Design the driven pulley of a belt-driven fan.
- Datum: the belt's mid-plane; outward is away from the fan.
- Belt: A section, 13 wide and 8 deep, pitch line 2.75 below its back. On the motor, at 1,100 rpm, its back runs on 93 diameter. The fan should turn at about 1,180 rpm.
- Shaft: 20 diameter, ending 67 outward. A 6 x 6 x 32 key is centred 12 outward and stands ready for a hub keyway 2.8 deep.
- A bearing support's edge lies 14 inward and reaches to within 33 of the shaft's axis.
- Loads: 250 N of belt pull, 3.5 N·m.
- It must not creep along the shaft, and has to come off for service.
- Outdoor air, sheltered from rain. 600 a year.

Speed sets the diameter. The motor's pitch diameter is 93 - 5.5 = 87.5 mm, and 87.5 × 1,100/1,180 gives about 81.5 mm here. So the belt's back runs level with an 87 mm rim.

Grey iron suits a belt groove, and sand casting suits 600 a year. Groove and bore are turned in one chucking so that the belt runs true. The groove has a 34° angle and is 12 mm deep, 4 mm more than the belt, which therefore wedges on the flanks and never touches the bottom.

The rim is 20 mm wide and clears the bearing support by 4 mm. A 50 mm hub extends outward only, to 30 mm, and covers the whole key. The bore is 20 mm with a broached keyway. An M6 set screw 20 mm out presses on the key and stops the sheave from sliding. Paint protects the casting.

CAD program (CadQuery, mm):

```python
"""Fan sheave."""

from math import radians, tan
import cadquery as cq

KEY = {20: (6, 32, 3.5, 2.8), 14: (5, 22, 3, 2.3)}  # DIN 6885: width, length, depth in shaft and in hub
KEY_PLAY = 0.05  # keyways in hubs are D10
SET_D = 6
EDGE = 1  # chamfer of turned pieces
HUB_L = 64
BORE = 20
BELT_W = 13
FLANK = tan(radians(17))
FAN_SHEAVE_D, FAN_SHEAVE_W, GROOVE, FAN_HUB_D, FAN_HUB_END, FAN_SCREW = 87, 20, 12, 50, 30, 20


def turned(profile):
    """Revolves (r, z) points about the Z axis."""
    return cq.Workplane("XZ").polyline(profile).close().revolve(360, (0, 0), (0, 1))


def set_screw_hole(z):
    return cq.Workplane("YZ", origin=(0, 0, z)).circle(SET_D / 2).extrude(FAN_HUB_D / 2)


def keyed_bore(body, bore, screw_z):
    """A reamed bore, its keyway, and a tapped hole over the key."""
    width, _, _, depth = KEY[bore]
    keyway = cq.Workplane("XY").box(bore / 2 + depth, width + KEY_PLAY, 2 * HUB_L, centered=(False, True, True))
    return (
        body.faces(">Z").workplane(origin=(0, 0, 0)).hole(bore)
        .cut(keyway)
        .cut(set_screw_hole(screw_z))
    )


r, side, hub, root = FAN_SHEAVE_D / 2, FAN_SHEAVE_W / 2, FAN_HUB_D / 2, BELT_W / 2 - GROOVE * FLANK
sheave = turned([(0, -side), (r - EDGE, -side), (r, EDGE - side), (r, side - EDGE), (r - EDGE, side), (hub, side),
                 (hub, FAN_HUB_END - EDGE), (hub - EDGE, FAN_HUB_END), (0, FAN_HUB_END)])
sheave = sheave.cut(turned([(r, -BELT_W / 2), (r, BELT_W / 2), (r - GROOVE, root), (r - GROOVE, -root)]))
sheave = keyed_bore(sheave, BORE, FAN_SCREW)

result = sheave
```
